The upper run of a rubber track rests on rollers, and each roller needs a fixed stub axle. 160 are wanted a year.

Take the outer face of the supporting plate as zero. It is 16 mm structural steel with a 40.2 mm hole, and the axle is fixed in it permanently. The plate is screwed flat against the hull, so nothing may stand proud of its back. The roller reaches from 56 to 282 mm. It turns on two sealed ball bearings: a 6207 (35 bore, 17 wide) whose inner ring starts at 60, and a 6205 (25 bore, 15 wide) whose inner ring starts at 229. An M20 locking nut, 24 mm high, must clamp the outer bearing's inner ring. The roller's bore between the bearings is 44 mm.

Track tension and shocks load the roller's middle, at 169 mm, with up to 3.5 kN. Mud and water reach the plate end.

This is a cantilever that steps down toward its free end, so every bearing slides on from outside. I turn it between chuck and centre from quenched and tempered 42CrMo4, which keeps the two seats in line.

A 40 mm spigot fills the plate's hole for welding. From there a 46 mm body runs 60 mm out and forms the shoulder for the 6207. Beyond that seat the shaft drops to 33 mm, so the larger bearing passes only its own short seat. At the start of this waist the stress is 332 N m / 3,530 mm³ = 94 MPa.

The spigot ends flush with the plate's back, so the weld goes on the outer face only: a 6 mm fillet round the 46 mm body. There the load gives 3.5 kN × 169 mm = 592 N m, and the weld's throat sees 592 N m / 6,980 mm³ = 85 MPa. 42CrMo4 hardens and cracks beside a cold weld, so the joint must be preheated to 250 to 300 °C, welded with low-hydrogen filler and cooled slowly.

The step from 33 to 25 mm backs the outer bearing. Its seat is 14.8 mm long, 0.2 mm less than the ring, so the nut clamps the ring and not the axle. The M20 thread follows a 5 mm relief and ends at 270.8 mm, inside the roller.

CAD program (build123d, mm):

```python
"""Carrier axle. z runs outward from the roller's inner face; the plate's outer face lies at z = -56."""

from math import hypot
from build123d import *

HULL_HALF = 500
AXLE_SPIGOT = 40
FRAME_T = 16
WHEEL_IN = 572
INNER_SEAT = 4
OUTER_SEAT = 173
B6205 = (25, 52, 15)
B6207 = (35, 72, 17)


def outline(points, on=Plane.XY):
    """A closed outline; a third number rounds that corner."""
    with BuildSketch(on) as s:
        Polygon(*[p[:2] for p in points], align=None)
        for r in {p[2] for p in points if len(p) > 2}:
            fillet([v for v in s.vertices() if any(p[2:] == (r,) and hypot(v.X - p[0], v.Y - p[1]) < 1e-4 for p in points)], r)
    return s.sketch


def spin(*profile, on=Plane.XY, mode=Mode.ADD):
    """Revolves radii and heights about the plane's normal."""
    revolve(outline(profile, Plane(on.origin, on.x_dir, -on.y_dir)), Axis(on.origin, on.z_dir), mode=mode)


def stepped(start, steps, lead, inside):
    """Radii and heights of a row of (diameter, end) steps, with a lead-in chamfer on each outer corner."""
    line = []
    for k, (d, end) in enumerate(steps):
        way, z = (1 if inside else -1), (steps[k - 1][1] if k else start)
        proud = [not 0 <= j < len(steps) or way * (steps[j][0] - d) > 2.5 * lead for j in (k - 1, k + 1)]
        line += [(d / 2 + way * lead, z), (d / 2, z + lead)] if d and lead and proud[0] else [(d / 2, z)]
        line += [(d / 2, end - lead), (d / 2 + way * lead, end)] if d and lead and proud[1] else [(d / 2, end)]
    return line


def turned(start, outside, bore=None, lead=0.5, on=Plane.XY, mode=Mode.ADD):
    """A round piece from its steps outside and inside: (diameter, end), from start upward."""
    spin(*stepped(start, outside, lead, False), *stepped(start, bore or [(0, outside[-1][1])], lead, True)[::-1], on=on, mode=mode)


def threaded_end(z, length=27):
    """The steps of an M20 end that starts at z, with its relief."""
    return [(16.4, z + 5), (20, z + length)]


start = HULL_HALF - WHEEL_IN
plate = FRAME_T

end = OUTER_SEAT + B6205[2] - 0.2
with BuildPart() as p:
    turned(start, [(AXLE_SPIGOT, start + plate), (46, INNER_SEAT), (B6207[0], INNER_SEAT + B6207[2] + 1), (33, OUTER_SEAT), (B6205[0], end), *threaded_end(end)])

result = p.part
```
